When a robot's lower arm swings too far forward, a rubber-faced pad on it must meet something solid under the turret. Datum: the corner where the turret pocket's roof meets its end wall; x runs outward, z down.

- Pocket: in ductile iron, 4 mm deep, 64 wide. Two M12 threads in the roof at x = 14 and 38, on one line, for class 12.9 screws.
- Pad: 26 wide, 38 high, 6 thick, centred at x = 73.7, z = 28.6, and 2.5 mm to one side of the screw line. It arrives tilted 24° from upright and pushes inward and down.
- Force: 59 kN, from the arm's 10,900 N m peak at a 186 mm lever.
- Speed: up to 140° a second. The arm's 80 kg gun, 1.5 m out, then brings 0.54 kJ alone; the whole arm stays under 2.8 kJ.
- Another stop passes underneath at z = 38.
- Oily, dusty shop; 400 a year.

The pad arrives at 24°, so I cut the striking end to the same angle and the rubber meets a flat face. The block is 36 mm wide, which covers the pad's 26 mm and its sideways offset. It is also 36 mm high with sunk screw heads, to clear the stop below by 2 mm; the pad's lowest 11 mm hang past it.

Of the 59 kN, about 54 push inward and 24 pull the block off its seat. Two M12 at some 65 kN each hold the pull and still give (130 - 24) x 0.15 = 16 kN of friction. The pocket's end wall takes the other 38 kN on 36 x 4 mm, or 260 MPa. Tipping is as close: 54 x 28.6 + 24 x 73.7 = 3,310 N m against the screws' 65 x 52 = 3,380. I accept both only for an arm that is driven slowly against the block; they need testing.

The block does not stop an arm that arrives at full speed. The gun's 0.54 kJ alone, spent in the pad's 6 mm, means 90 kN on average, and tips the block with 5,050 N m against 3,380. No block cures that where the pad arrives. From the pad's face to the outer screw's head there are 26 mm. If these and the 6 mm of rubber could all be crushed flat, the whole arm's 2.8 kJ would still mean 87 kN on average, and 4,880 N m.

The arm works to within 1° of the block, so it must give up either speed or swing there. That choice is the lead engineer's, and until it is made and carried out the robot must not run at full speed.

To keep the swing, a safety-rated limit must slow the arm and cut its drive ahead of the block. 59 kN over the pad's 6 mm is 0.35 kJ at the very best, so the arm must arrive well below 50° a second. The model below suits this way only.

To keep the speed, the arm must give up at least 14° of forward swing, and three things must change:

- The block's end must be upright and carry a level crush tube at mid-height, clear of the stop below. 2.8 kJ at 59 kN needs 47 mm, so some 50 mm of travel, and the arm must meet it at least 14° sooner.
- The arm needs a steel face in the pad's place, upright at mid-travel. The pad itself would slope at 38° when it met the tube, and push below the block. The path is level there, 202 mm under the shoulder, so the face leans only 7° at first touch and tips the block with 59 x (17.9 + 15.1) = 1,950 N m against 3,380. The end wall takes 59 - 130 x 0.15 = 39.5 kN, or 274 MPa; tube and wall need testing.
- A limit switch must cut the drive and set the brake before the arm touches the tube. The motor's peak is 54 kN at 202 mm, and would leave the tube only 5 kN to stop the arm with.

I mill it from quenched and tempered 42CrMo4, so its own edges do not crush.

The part in CadQuery (millimetres):

```python
"""Stop block, as it hangs under the turret: the pocket's end wall is at x = 226 and its roof at y = 266.

y runs up, so the brief's x is x - 226 and its z is 266 - y. The width runs along z, with the screw line at z = 18.
"""

import cadquery as cq

STOP_BLOCK_X, STOP_BLOCK_Z, STOP_BLOCK_T = 226, (230, 266), 36
STOP_BLOCK_SCREWS = [(x, STOP_BLOCK_T / 2) for x in (240, 264)]

STOP_BLOCK = (
    cq.Workplane("XY")
    .polyline([
        (STOP_BLOCK_X, STOP_BLOCK_Z[0]),
        (303, STOP_BLOCK_Z[0]),
        (287, STOP_BLOCK_Z[1]),
        (STOP_BLOCK_X, STOP_BLOCK_Z[1]),
    ])
    .close()
    .extrude(STOP_BLOCK_T)
    .edges("|Z and <Y")
    .fillet(2)
)

# screw holes
result = (
    STOP_BLOCK
    .copyWorkplane(cq.Workplane("XZ", origin=(0, STOP_BLOCK_Z[0], 0)))
    .pushPoints(STOP_BLOCK_SCREWS)
    .cboreHole(13, 19, 12.5)
)
```
